A ball screw hangs from a head plate, and this part holds its thrust bearings. It also ends the carriage's upward travel.

Heights are from the plate's top face. The plate is 8 mm thick, with a 16 mm hole on the screw's line and four M3 threads on a 24 mm circle. The screw, 8 mm thick, comes up to a shoulder at 2 mm. On it sit two 706 bearings, 17 mm across and 12 mm high together. A cover, 30 mm across with a spigot 16.9 mm wide and 1.8 mm long, presses on their outer rings and must not be held off them.

The ball nut must be stopped when its top face reaches 22 mm below datum. Screw heads on it, 5.5 mm across and 3 mm high, stand on a 21 mm circle. Thrust and stop load reach 380 N. The guide rods decide where the screw runs true, so its position is settled at assembly. Ten a year.

The body, 30 mm across and 15 mm high, is turned from 6061-T6 bar and drilled on the mill. Its bearing seat is 17 mm wide and 13 mm deep, over a 2 mm floor that matches the screw's shoulder. The bearings fill 12 mm of it, so the cover's 1.8 mm spigot lands on the outer rings with 0.8 mm still open under its rim. A 13 mm hole in the floor keeps clear of the inner rings.

The pilot is 15.6 mm in the plate's 16 mm hole, and the holes are 3.4 mm for M3. The housing can shift 0.2 mm each way to suit the screw before it is tightened.

A nose 14 mm across reaches down 22 mm and stops the nut on the screw's own line. It passes between the nut's screw heads, which leave 15.5 mm. Its 10 mm bore clears the screw by 1 mm all round. The end face carries 380 N on 54 mm², or 7 MPa.

CAD program (FreeCAD, mm):

```python
"""Bearing housing."""

import math
import FreeCAD as App
import Part
from FreeCAD import Vector

BREAK = 0.5  # edge breaks and lead-ins
CLEAR = {3: 3.4, 4: 4.5, 5: 5.5, 6: 6.6}  # ISO 273 clearance holes
STOP_L = 17.5
BUFFER_D = 14
BUFFER_BORE = 10
BUFFER_H = STOP_L + 0.5
BLOCK_W = 291
BLOCK_T = 42
MANIFOLD_W, MANIFOLD_T = BLOCK_W + BLOCK_T, 26
MANIFOLD_TOP = MANIFOLD_W + MANIFOLD_T
HEAD_W, HEAD_T = 433, 8
HEAD_TOP = HEAD_W + HEAD_T
TRAVEL_OUT = HEAD_W - BUFFER_H - MANIFOLD_TOP
NUT_FLANGE_T = 4
THRUST_D = 17
HOUSING_D, HOUSING_H, HOUSING_FLOOR, HOUSING_LIP, HOUSING_PILOT, HOUSING_PILOT_L, HOUSING_CIRCLE = 30, 15, 2, 13, 16, 4, 24
HOUSING_PLAY, HOUSING_CONE = 0.4, 1.5  # the housing finds its place with the carriage near the outer stop, and is then tightened
HOUSING_NOSE = HEAD_TOP - (MANIFOLD_TOP + NUT_FLANGE_T + TRAVEL_OUT)  # reaches down to where the ball nut stops


def polar(r, angle):
    return r * math.cos(math.radians(angle)), r * math.sin(math.radians(angle))


def circle_of(d, count, start=0):
    return [polar(d / 2, start + 360 * k / count) for k in range(count)]


HOUSING_HOLES = circle_of(HOUSING_CIRCLE, 4, 45)


def over(points, z):
    return [App.Placement(Vector(x, y, z), App.Rotation()) for x, y in points]


def under(points, z=0):
    return [App.Placement(Vector(x, y, z), App.Rotation(Vector(1, 0, 0), 180)) for x, y in points]


def boss(d, z0, z1):
    return Part.makeCylinder(d / 2, z1 - z0, Vector(0, 0, z0))


def bore(part, d, z0, z1):
    return part.cut(boss(d, z0, z1))


def holes(part, places, d, depth):
    tool = Part.makeCylinder(d / 2, depth, Vector(0, 0, -depth))
    return part.cut([tool.transformed(p.toMatrix()) for p in places])


def sinks(part, places, d, mouth):
    depth = (mouth - d) / 2
    tool = Part.makeCone(d / 2, mouth / 2, depth, Vector(0, 0, -depth))
    return part.cut([tool.transformed(p.toMatrix()) for p in places])


def seats(part, places, d, depth):
    """Holes that fit something, each with its lead-in."""
    part = holes(part, places, d, depth)
    return sinks(part, places, d, d + 2 * BREAK)


def rims(part, *corners):
    """The circular edges about the part's axis at these (diameter, height)."""
    rounds = [e for e in part.Edges if isinstance(e.Curve, Part.Circle)]
    return [e for e in rounds if any(abs(2 * e.Curve.Radius - d) < 1e-3 and (e.Curve.Center - Vector(0, 0, z)).Length < 1e-3 for d, z in corners)]


cone_z = -HOUSING_PILOT_L - HOUSING_CONE
housing = boss(HOUSING_D, 0, HOUSING_H).multiFuse([
    boss(HOUSING_PILOT - HOUSING_PLAY, -HOUSING_PILOT_L, 0),
    boss(BUFFER_D, -HOUSING_NOSE, cone_z),
    Part.makeCone(BUFFER_D / 2, (HOUSING_PILOT - HOUSING_PLAY) / 2, HOUSING_CONE, Vector(0, 0, cone_z)),  # leads the pilot in
]).removeSplitter()
housing = housing.makeChamfer(BREAK, rims(housing, (HOUSING_D, 0), (HOUSING_D, HOUSING_H), (BUFFER_D, -HOUSING_NOSE)))
housing = bore(housing, BUFFER_BORE, -HOUSING_NOSE, 0)
housing = bore(housing, HOUSING_LIP, 0, HOUSING_H)
housing = seats(housing, over([(0, 0)], HOUSING_H), THRUST_D, HOUSING_H - HOUSING_FLOOR)
housing = holes(housing, under(HOUSING_HOLES), CLEAR[3], HOUSING_H)

result = housing.removeSplitter()
Part.show(result)
```
